Please design the top board of a small lacquered chest. People will stand up to 10 kg on it.

It spans two sides whose inner faces are 336 apart, and the case is 300 deep. Each side is 12 thick. Its outer 4 mm run up past your board's end and are cut flush with your upper face. The inner 8 mm rise 7.8 above your underside as two fingers, 59.8 wide, centred 90 and 210 behind the front edge. Between the fingers the sides end level with your underside, in solid wood. The case back is 6 thick, flush with the rear edge, and rises 3.8 above your underside.

The drawer below has 1.3 mm of air above it, and damp summers take 0.75 of that. The sides swell in depth with the seasons. Cloth is pasted over the top and round its front and rear edges, then lacquered. We make 200 chests a year.

Sag sets the thickness. With 100 N in mid-span and 6000 N/mm² along the grain, 12 mm of cedar sags 0.3 mm; 9 mm would sag 0.7, more than the 0.55 mm left in summer. The grain runs across the width, so the board swells in depth with the sides.

It is edge-glued and routed. From below, two notches 8 deep at each end take the sides' fingers and leave three of its own. The 4 mm of wood above hides the notches and the round reliefs in their corners. A rebate 6 wide and 4 deep takes the back.

A 2.9 mm hole goes through each of the six fingers, for a tapered peg into the side's end; the cloth covers its head. The front and rear upper edges are rounded at 6 mm so that the cloth turns without a crease.

The model, in OpenSCAD:

```openscad
// Case top.

$fn = 96;

WIDTH = 365;
DEPTH = 305;
PLINTH_OUT = 2.5;
CASE_W = WIDTH - 2 * PLINTH_OUT;
CASE_D = DEPTH - 2 * PLINTH_OUT;
BOARD = 12;
TOP_R = 6;
JOINT = 8;
FINGER = CASE_D / 5; // five blind fingers at each corner
CUTTER_D = 6; // relieves the notches' corners
BACK_T = 6;
BACK_REBATE = 4;
INSIDE_W = CASE_W - 2 * BOARD;
TOP_L = INSIDE_W + 2 * JOINT;
PEG_HOLE = 2.9;
FINGER_X = [-2 * FINGER, 0, 2 * FINGER];
FINGER_PEGS = [for (s = [-1, 1], x = FINGER_X) [x, s * (TOP_L - JOINT) / 2]];
eps = 0.01;

// The board's section, its upper edges rounded.
module board_profile(thickness) {
    hull() {
        translate([-CASE_D / 2, TOP_R - thickness])
            square([CASE_D, thickness - TOP_R]);
        for (s = [-1, 1])
            translate([s * (CASE_D / 2 - TOP_R), TOP_R - thickness])
                circle(r = TOP_R);
    }
}

// two notches leave three fingers at each end
module notches() {
    for (s = [-1, 1]) {
        for (x = [-FINGER, FINGER])
            translate([x, s * (TOP_L - JOINT + eps) / 2])
                square([FINGER, JOINT + eps], center = true);
        for (i = [-1.5:1.5])
            translate([i * FINGER, s * INSIDE_W / 2])
                circle(d = CUTTER_D);
    }
}

// Inner face up on z = 0, front toward +x.
module fingered_board(thickness) {
    difference() {
        rotate([90, 0, 0])
            linear_extrude(height = TOP_L, center = true)
                board_profile(thickness);

        translate([0, 0, -JOINT])
            linear_extrude(height = JOINT + eps)
                notches();

        translate([-CASE_D / 2 - eps, -TOP_L / 2 - eps, -BACK_REBATE])
            cube([BACK_T + eps, TOP_L + 2 * eps, BACK_REBATE + eps]);

        for (p = FINGER_PEGS)
            translate([p[0], p[1], -thickness - eps])
                cylinder(d = PEG_HOLE, h = thickness + 2 * eps);
    }
}

fingered_board(BOARD);
```
